All cables and air enter our robot arm through one removable panel at the back of its base.

Datum is the panel's centre, y up. The base offers M4 threads at (±48, -73), (±48, 0), (±48, 73) and (0, ±73), round an opening of 84 × 132 mm. Its rear face is 166 mm high and 111 mm wide at the narrow top. A flat gasket lies between.

The panel carries these, each with its own seal outside and a lock nut inside:
- power and bus sockets, M20, 25 mm hexagon
- signal inlet, M16, 21 mm hexagon
- air union, M14, 17 mm hexagon
- release button, M19, 22 mm bezel
- relief vent, M16, 19 mm hexagon

Nuts reach 28 mm across corners. Gloved hands work the plugs. IP67 from outside, 0.2 bar from inside, 300 a year.

This is a flat sheet with holes, so it is laser-cut from 5052 with no tooling, and painted white.

At 108 × 160 mm with 4 mm corners it stays inside the base's rear face and covers the opening by 12 mm at the sides and 14 mm at top and bottom, enough for gasket and screws. Eight 4.5 mm holes match the threads.

I chose 4 mm of thickness for stiffness. As a strip without holes across the 84 mm opening, under 0.2 bar, it bows by about 0.035 mm. The same pressure pulls on each screw with 222 / 8 = 28 N.

The two big sockets sit side by side at (±21, -22), which leaves 13 mm between their hexagons' corners. Signal and air sit above them at (±21, 26), the button at (0, -48) and the vent at (0, 48). Every port hole is 0.4 mm over its thread, and all nuts stay at least 5 mm inside the opening.

The model, in build123d:

```python
"""Connector plate."""

from build123d import *

CLEAR = {2: 2.4, 2.5: 2.9, 3: 3.4, 4: 4.5}
PLATE = (108, 160)
PLATE_T = 4
PLATE_R = 4
PLATE_SCREWS = [(x, y) for x in (-48, 48) for y in (-73, 0, 73)] + [(0, -73), (0, 73)]
PORTS = {"Power socket": (-21, -22, 20, 1.5), "Bus socket": (21, -22, 20, 1.5), "User inlet": (-21, 26, 16, 1.5), "Air union": (21, 26, 14, 1),
         "Release button": (0, -48, 19, 1), "Relief vent": (0, 48, 16, 1.5)}
DOWN = (Align.CENTER, Align.CENTER, Align.MAX)


def bored(d, depth, places, at=Plane.XY):
    """Plain holes that go down from the given places."""
    with Locations(at), Locations(*places):
        Cylinder(d / 2, depth, align=DOWN, mode=Mode.SUBTRACT)


with BuildPart() as plate:
    with BuildSketch():
        RectangleRounded(*PLATE, PLATE_R)
    extrude(amount=PLATE_T)
    bored(CLEAR[4], PLATE_T, [(x, y, PLATE_T) for x, y in PLATE_SCREWS])
    for x, y, thread, _ in PORTS.values():
        bored(thread + 0.4, PLATE_T, [(x, y, PLATE_T)])

result = plate.part
```
